- Closes the gearbox of a robot vacuum's right drive wheel and carries the outer end of its shafts. The gearbox swings as the wheel's arm.
- Datum: wheel axle; x forward, y up, z outward from the joint with the case.
- Case rim: wall 1.5 mm, its inside 0.15 mm outside a line drawn taut round radii of 13.2 at the axle, 13.2 at (14.7, -5.3), 10.8 at (29.9, -2.1), 8.3 at (42.8, -3.9) and 12.2 at (44.3, 6.5). Bosses with 1.7 mm pilots at (21, 13.8), (33, -15.6), (-15.6, 0).
- 2 mm gear pins at the second to fourth of those points, up to 4 mm past the joint; their gears end at z -0.8, the 10 mm hub of the axle's gear at z -0.15.
- Axle 5 mm in a bush 8 x 5 mm, z 0 to 5: 60 N. The turning wheel hub surrounds it from z 4.5, bore 12.8.
- Pivot pin 3 mm at (53.4, -13), cheek at z 4.6. Spring pin 2 mm at (58, 25.5): 3 N.
- Grease inside, hair outside.
- 60,000 a year, plus mirrored ones.

The lid has to hold five pins and a loaded bush in line with the case, and keep grease in. It is a 2 mm ABS plate, moulded, with the bosses standing on it.

The bush carries 60 N, so it gets a boss 11.4 mm across that ends at z 6, and presses into a 7.91 mm seat. The boss enters the hub's 12.8 mm bore, which makes a narrow way for hair.

The gear pins locate the lid in 2.1 mm holes that go right through, since one pin is longer than the plate. The spring's pin goes into a slot 0.3 mm longer each way. As another round hole it would fight the gear pins over small errors. Thrust bosses, 3.4 mm across, leave the gears 0.15 mm.

A lip 0.7 mm deep and 1.1 mm thick laps the inside of the case's wall against leaking grease. The pivot's boss stops 0.2 mm short of the cheek.

The part in CadQuery (millimetres):

```python
"""Wheel lid. The axle is at x = y = 0; the joint with the case lies at z = 14, and z runs outward."""

import math
import cadquery as cq

DRAFT = 1
LEAN = math.tan(math.radians(DRAFT))
LEAD_IN, LAND = 0.4, 2.8
SLOT_PLAY = 0.3  # each way, where a second pin goes into a slot
SMALL_BOSS = 4.8
SMALL_CLEAR = 2.4
PIN = 2


def polar(radius, angle, start=(0, 0)):
    return start[0] + radius * math.cos(math.radians(angle)), start[1] + radius * math.sin(math.radians(angle))


STAGES = ((0.6, 12, 40), (0.6, 12, 40), (0.5, 14, 38), (0.5, 14, 28))  # module, pinion, wheel; from the axle back
CASE_TOP = 14
LID_TOP = 16
CASE_WALL = 1.8
END_PLAY = 0.15
GEAR_TOP = 13.2
THRUST_BOSS = 3.4
BUSH_BORE = 5
BUSH_TIGHT = 7.91
BUSH_L = 5
BUSH_BOSS = 11.4


def train(bearings):
    """Centre of each shaft, from the axle back to the motor."""
    shafts = [(0, 0)]
    for (module, pinion, wheel), bearing in zip(STAGES, bearings):
        shafts.append(polar(module * (pinion + wheel) / 2, bearing, shafts[-1]))
    return shafts


WHEEL_TRAIN = train((-20, 12, -8, 82))
WHEEL_MOTOR_AT = WHEEL_TRAIN[-1]
WHEEL_ROOMS = (13.2, 13.2, 10.8, 8.3, 12.2)
WHEEL_CASE_SCREWS = [(21, 13.8), (33, -15.6), (-15.6, 0)]
PIVOT = (53.4, -13)
PIVOT_D = 3
PIVOT_BOSS = 7.6
HORN = (58, 25.5)
HORN_D = 6.4
COVER_OUT = 20.6
COVER_SIDE = 2


def level(z):
    return cq.Workplane("XY", origin=(0, 0, z))


def belt(*circles):
    """The outline drawn taut round circles (centre, radius)."""
    reach = lambda c, a: c[0][0] * math.cos(math.radians(a)) + c[0][1] * math.sin(math.radians(a)) + c[1]
    outer = [max(circles, key=lambda c: reach(c, a + 0.3)) for a in range(360)]
    ring = [c for c, before in zip(outer, outer[-1:] + outer) if c != before]
    normals = []
    for (a, ra), (b, rb) in zip(ring, ring[1:] + ring[:1]):
        normals.append(math.degrees(math.atan2(b[1] - a[1], b[0] - a[0]) - math.acos((ra - rb) / math.dist(a, b))))
    outline = level(CASE_TOP).moveTo(*polar(ring[0][1], normals[-1], ring[0][0]))
    for k, (at, r) in enumerate(ring):
        start, (following, rf) = normals[k - 1], ring[(k + 1) % len(ring)]
        sweep = (normals[k] - start) % 360
        outline = outline.threePointArc(polar(r, start + sweep / 2, at), polar(r, start + sweep, at))
        outline = outline.lineTo(*polar(rf, normals[k], following))
    return outline.close()


def gear_room(grow=0):
    return belt(*((at, r + grow) for at, r in zip(WHEEL_TRAIN, WHEEL_ROOMS)))


def spun(*profile):
    """A profile of (radius, z) turned about the z axis."""
    return cq.Workplane("XZ").polyline(profile).close().revolve(360, (0, 0), (0, 1))


def seat(d, floor, mouth):
    """A bore that is straight for a short land at the floor, and opens from there to the mouth."""
    land = floor + math.copysign(LAND, mouth - floor)
    flare = max(abs(mouth - land) * LEAN, LEAD_IN / 2)
    return spun((0, floor), (d / 2, floor), (d / 2, land), (d / 2 + flare, mouth), (0, mouth))


# The plate, with the ears of the arm
plate_t = LID_TOP - CASE_TOP
lid = (
    gear_room(CASE_WALL).extrude(plate_t)
    .union(level(CASE_TOP).pushPoints(WHEEL_CASE_SCREWS).circle(SMALL_BOSS / 2).extrude(plate_t))
    .union(belt((WHEEL_MOTOR_AT, 10), (HORN, HORN_D / 2)).extrude(plate_t))
    .union(belt((WHEEL_TRAIN[3], 8), (WHEEL_MOTOR_AT, 12), (PIVOT, PIVOT_BOSS / 2)).extrude(plate_t))
)

# The lip laps the case to keep the grease in
lip = (
    gear_room().extrude(-0.7)
    .cut(gear_room(-1.1).extrude(-0.7))
    .cut(level(CASE_TOP).pushPoints([*WHEEL_CASE_SCREWS, PIVOT]).circle((SMALL_BOSS + 1.5) / 2).extrude(-0.7))
)
lid = lid.union(lip)

# The bush's boss
boss_top = CASE_TOP + BUSH_L + 1
lid = (
    lid.union(level(LID_TOP).circle(BUSH_BOSS / 2).extrude(boss_top - LID_TOP, taper=DRAFT))
    .cut(seat(BUSH_TIGHT, CASE_TOP + BUSH_L, CASE_TOP))
    .cut(level(CASE_TOP).circle((BUSH_BORE + 0.6) / 2).extrude(boss_top - CASE_TOP))
)

# The holes for gear pins and screws
pins, thrust = WHEEL_TRAIN[1:-1], GEAR_TOP + END_PLAY
lid = lid.union(level(thrust).pushPoints(pins).circle(THRUST_BOSS / 2).extrude(CASE_TOP - thrust, taper=-DRAFT))
pin_r, lead = (PIN + 0.1) / 2, 0.3
pin_hole = spun((0, thrust), (pin_r + lead, thrust), (pin_r, thrust + lead), (pin_r, LID_TOP), (0, LID_TOP))
for x, y in pins:
    lid = lid.cut(pin_hole.translate((x, y, 0)))
lid = lid.cut(level(CASE_TOP).pushPoints(WHEEL_CASE_SCREWS).circle(SMALL_CLEAR / 2).extrude(plate_t))

# The pivot
pivot_top = COVER_OUT - COVER_SIDE - 0.2
lid = (
    lid.union(level(LID_TOP).center(*PIVOT).circle(PIVOT_BOSS / 2).extrude(pivot_top - LID_TOP, taper=DRAFT))
    .cut(seat(PIVOT_D + 0.15, CASE_TOP, COVER_OUT).translate((*PIVOT, 0)))
)

# A slot drawn out along the line to another pin, with a lead-in; the gears' pins locate the lid
slot_d = PIN + 0.05
other = WHEEL_TRAIN[2]
angle = math.degrees(math.atan2(HORN[1] - other[1], HORN[0] - other[0]))
lid = lid.cut(level(CASE_TOP).center(*HORN).slot2D(slot_d + 2 * SLOT_PLAY, slot_d, angle).extrude(plate_t))
slot_mouth = cq.selectors.BoxSelector(
    (HORN[0] - 2, HORN[1] - 2, CASE_TOP - 0.1),
    (HORN[0] + 2, HORN[1] + 2, CASE_TOP + 0.1),
    boundingbox=True,
)
lid = lid.edges(slot_mouth).chamfer(lead)

result = lid
```
